A satellite's capture rod, 180 mm across, slides out through the front wall. This piece carries the rod's bush and the front ends of its guide shafts, and lines up everything round the rod. The datum is the wall's inner face, on the rod's axis. The wall is 20 mm thick with a 200.1 mm bore; a docking ring on its outside has a 6 mm floor with the same bore and must sit true to the rod. The bush is a bought liner, 185 mm outside and 30 mm long. Three 12 mm shafts run inward on a 108 mm radius, 120° apart, one straight up. Four M5 screws come through the wall at 105 mm up or down and 105 mm sideways. A sheet housing, 250 mm square inside, is screwed on by two M4 screws per side, 70 mm off centre and 7 mm behind the wall. On the ground the rod presses sideways with 1,200 N. Two a year.

Everything here must share one axis, so I put it all in one piece: a 14 mm plate, 250 mm square, with a 200 mm spigot. The spigot is 26 mm long, so it passes the 20 mm wall and centres the docking ring's 6 mm floor as well. No dowels are needed.

The liner's 185 mm seat starts at the spigot's end and is 30 mm deep. It leaves a wall of 7.5 mm around the liner. Behind it the bore narrows to 182 mm, which gives the liner a stop and still clears the rod. Spread over the bush, 1,200 N is only 1,200 / (180 × 30) = 0.2 MPa.

The shaft holes are reamed through the full 14 mm, with at least 9.5 mm of metal to the bore. The wall screws and the housing screws find their threads in the same plate.

I mill it from 6061 plate, and cut spigot, liner seat and shaft holes in one set-up, so their alignment comes from the machine.

CAD program (CadQuery, mm):

```python
"""Guide plate."""

import cadquery as cq

PITCH = {4: 0.7}

ROD_D = 180
GUIDE_R = 108
GUIDE_D = 12
CASE_HALF, CASE_CLIP, CASE_SCREW = 125, 6, 70
GUIDE_T = 14
PILOT_D = 200
PILOT_L = 26
LINER_D, LINER_L = 185, 30  # wrapped bush, ISO 3547
GUIDE_SPOT = 105
GUIDE_SCREW = 5
EDGE_SCREW, EDGE_THREAD = 4, 8


def edge_holes():
    """Threads stand at their major diameter."""
    pitch = PITCH[EDGE_SCREW]
    side = cq.Workplane("YZ", origin=(CASE_HALF, 0, GUIDE_T / 2))
    spots = [(-CASE_SCREW, 0), (CASE_SCREW, 0)]
    return (
        side.pushPoints(spots)
        .circle((EDGE_SCREW - pitch) / 2)
        .extrude(-(EDGE_THREAD + 3 * pitch))
        .union(side.pushPoints(spots).circle(EDGE_SCREW / 2).extrude(-EDGE_THREAD))
    )


def make_guide_plate():
    # its z runs forward from its aft face
    plate = (
        cq.Workplane("XY")
        .box(2 * CASE_HALF, 2 * CASE_HALF, GUIDE_T, centered=(True, True, False))
        .edges("|Z")
        .chamfer(CASE_CLIP)
        .union(cq.Workplane("XY", origin=(0, 0, GUIDE_T)).circle(PILOT_D / 2).extrude(PILOT_L))
    )
    plate = (
        plate.faces(">Z")
        .workplane(origin=(0, 0, 0))
        .cboreHole(ROD_D + 2, LINER_D, LINER_L)
    )
    plate = (
        plate.faces(">Z")
        .workplane(origin=(0, 0, 0))
        .polarArray(GUIDE_R, -30, 360, 3)
        .hole(GUIDE_D)
    )
    plate = (
        plate.faces(">Z")
        .workplane(origin=(0, 0, 0))
        .rarray(2 * GUIDE_SPOT, 2 * GUIDE_SPOT, 2, 2)
        .hole(GUIDE_SCREW)
    )
    holes = edge_holes()
    for k in range(4):
        plate = plate.cut(holes.rotate((0, 0, 0), (0, 0, 1), 90 * k))
    return plate


result = make_guide_plate()
```
